Air at 3 to 10 bar drives this piston down 30 mm to free a rod clamp; a spring brings it back. Distances are down from the cylinder's roof, where it rests.
- Cylinder: anodised aluminium, 55 mm bore, no other guide.
- Seal: one O-ring, 48 × 4 mm.
- Spring: 49.7 to 50.9 mm across, 3.2 mm wire, upper end at 38.5 mm at rest; 120 to 211 N.
- Lower stop: a ring at 73 mm, 51.5 mm inside, 60.2 mm outside.
- Two jaw noses, crowned, touch at 43.5 mm; their tips reach up to 36.5 mm. Near the end of travel they must be pressed inward from 12.8 to 10.9 mm off the axis, against 160 N each. At rest, leave them free to 20 mm. The piston must not jam on them.
- A hand screw may press on the crown's centre with 630 N.

Greased, -10 to 80 °C, 500 a year.

With no other guide, the piston's own skin is the bearing. Acetal slides well on anodised aluminium and turns easily from bar. At 80 °C it outgrows the bore by about 0.3 mm, so the diameter is 54.5 mm and 0.2 mm of play remains.

A tapered hollow underneath moves the noses. Its flank stands at 20° to the axis, so friction below tan 20° = 0.36 cannot jam it, and the 1.9 mm at each nose takes about 5 mm of travel. The mouth is 40 mm across, to pass over noses that lean far out.

Around the mouth, a recess 51.5 mm wide and 4.5 mm deep takes the spring. The rim outside it meets the stop ring, which fixes the length at 43 mm.

The crown is solid and 5 mm thick, for air and hand screw. The seal groove just below its edge is 47.9 mm across and squeezes the 4 mm cord by 11%.

CAD program (CadQuery, mm):

```python
"""Piston. Origin: the middle of its lower end, with z up; at rest the cylinder's roof is at z = 43.

TOP_Z, ROD_Z, FOOT_Z and PISTON_Z are heights above the clamp's underside; NOSE_Z counts from the jaws' pivot, at FOOT_Z.
"""

from math import cos, radians, sin, tan
import cadquery as cq

BLOCK_W = 118  # width and height of the clamp's block, which the rod crosses at mid-height
ROD_Z = BLOCK_W / 2
EDGE = 0.5
LEAD_IN = 1
SEAM = 0.3
TOP_Z = 197
BORE_D = 55
ROOF = 13
JAW_ARM = 51  # pivot to rod axis
RELEASED_TILT = 0.4  # the rod is free from -0.2 to 0.9 degrees
LAND_FROM, LAND_TO = 0.5, 15.5  # the length of bore that bears
PIVOT_X = (LAND_FROM + LAND_TO) / 2
FOOT_Z = ROD_Z - JAW_ARM
NOSE_R, NOSE_Z, NOSE_CROWN = 10, 132.5, 100  # where the cam bears, with 40 MPa at most on an unloaded rod
STROKE = 30
PISTON_D = BORE_D - 0.5  # acetal takes up 0.3 of this at 80 C
PISTON_L = 43
PISTON_Z = TOP_Z - ROOF - PISTON_L
CROWN_T = 5
CROWN_D = 53
CROWN_LAND = 3.5
CAM_ANGLE = 20  # greased; even dry it can't lock itself below a friction coefficient of 0.36. New jaws close in the last 5 mm of stroke
CAM_ROUND = 2
SPRING_ROOM_D, RIM_L = 51.5, 4.5  # the rim round the spring ends the stroke on the stop ring, with 14 MPa at 10 bar
GROOVE_D, GROOVE_W = 47.9, 5.2  # 11% squeeze, greased


def rocked(tilt, slid=0):
    """A jaw that has rocked outward about its pivot, and slid outward."""
    return cq.Location((PIVOT_X + slid, 0, 0), (0, 1, 0), tilt) * cq.Location((-PIVOT_X, 0, 0))


NOSE_CENTRE = (NOSE_R - NOSE_CROWN * cos(radians(CAM_ANGLE)), NOSE_Z - NOSE_CROWN * sin(radians(CAM_ANGLE)))
RELEASED_NOSE = cq.Vector((rocked(RELEASED_TILT) * cq.Location((NOSE_CENTRE[0], 0, NOSE_CENTRE[1]))).toTuple()[0])
CAM_MOUTH_R = (RELEASED_NOSE.x + NOSE_CROWN / cos(radians(CAM_ANGLE))
               + (FOOT_Z + RELEASED_NOSE.z - PISTON_Z - RIM_L + STROKE) * tan(radians(CAM_ANGLE)))

hollow = PISTON_L - CROWN_T - RIM_L
hollow_r = CAM_MOUTH_R - hollow * tan(radians(CAM_ANGLE))
piston = (
    cq.Workplane("XY")
    .circle(PISTON_D / 2).extrude(PISTON_L - CROWN_LAND - GROOVE_W)
    .faces(">Z").workplane().circle(GROOVE_D / 2).extrude(GROOVE_W)
    .faces(">Z").workplane().circle(CROWN_D / 2).extrude(CROWN_LAND)
    .faces(">Z").edges().chamfer(LEAD_IN)
    .faces("<Z").edges().chamfer(SEAM)
    .cut(cq.Workplane("XY").circle(SPRING_ROOM_D / 2).extrude(RIM_L))
)

# The tapered hollow that cams the jaws together
mouth = cq.Vector(0, 0, RIM_L)
piston = (
    piston
    .cut(cq.Workplane(obj=cq.Solid.makeCone(CAM_MOUTH_R, hollow_r, hollow, pnt=mouth)))
    .cut(cq.Workplane(obj=cq.Solid.makeCone(CAM_MOUTH_R + EDGE, CAM_MOUTH_R - EDGE, 2 * EDGE, pnt=mouth)))
    .edges(cq.selectors.NearestToPointSelector((0, 0, PISTON_L - CROWN_T))).fillet(CAM_ROUND)
)

result = piston
```
